A wafer spindle travels 71 mm along a slot, 35 x 104 mm, in the pre-aligner's top plate. This shutter moves with it under the plate, so that dirt from the drives stays below. Measure from the spindle's axis.

- Two posts with M3 threads, 20 mm in front and behind, end 2 mm below the plate.
- The spindle's housing, 33 mm square, passes through from above.
- A loose plastic leaf, 2 mm thick and 41.5 mm wide, lies on the shutter in a track 42 mm wide and 2 mm deep in the plate's underside. It closes the slot's ends. The shutter must close the leaf's window, 35 x 92.7 mm, which shifts up to 23.5 mm either way.
- At the ends of travel, the front cover and a column behind come to 75.5 mm.
- Lift pins pass 24 mm to the left and 24.5 mm to the right.

No load but the leaf. 300 a year.

Length is the tight dimension. The leaf's window can reach 46.35 + 23.5 = 69.9 mm from the axis, and the neighbours stand at 75.5 mm. I make the shutter 145 mm long, 72.5 mm each way: it laps the window by 2.6 mm and stays 3 mm off cover and column.

The width is 44 mm. That spans the leaf's 42 mm track and leaves 2 mm to the nearest pins.

It is a flat sheet, 1.2 mm thick. On the posts it lies 0.8 mm under the top plate, so the 2 mm leaf can't slip out of its track, yet has 0.8 mm of air above it. A 2 mm sheet would rub on the plate.

The housing's opening is 33.6 mm square, a gap of 0.3 mm all round. Two 3.4 mm holes take the posts' screws.

I use 304, laser-cut, tumbled and passivated: the leaf slides on it, and there is no plating to wear off.

CAD program (OpenSCAD, mm):

```openscad
// Slot shutter. Travels with the spindle under the top plate, carries the leaf and closes its window. Origin on the spindle's axis.

$fn = 96;

CLEAR_3 = 3.4;
SKIN = 1.2;
GAP = 0.2;
HOUSING_W = 33;
SHUTTER_W = 44;
SHUTTER_L = 145;
SHUTTER_R = 5;
SHUTTER_POSTS = [for (s = [1, -1]) [0, s * 20]];

module rectangle(u, v, radius) {
    offset(r = radius)
        square([u - 2 * radius, v - 2 * radius], center = true);
}

module shutter() {
    linear_extrude(height = SKIN)
        difference() {
            rectangle(SHUTTER_W, SHUTTER_L, SHUTTER_R);
            rectangle(HOUSING_W + 3 * GAP, HOUSING_W + 3 * GAP, SKIN);
            for (p = SHUTTER_POSTS)
                translate(p)
                    circle(d = CLEAR_3);
        }
}

shutter();
```
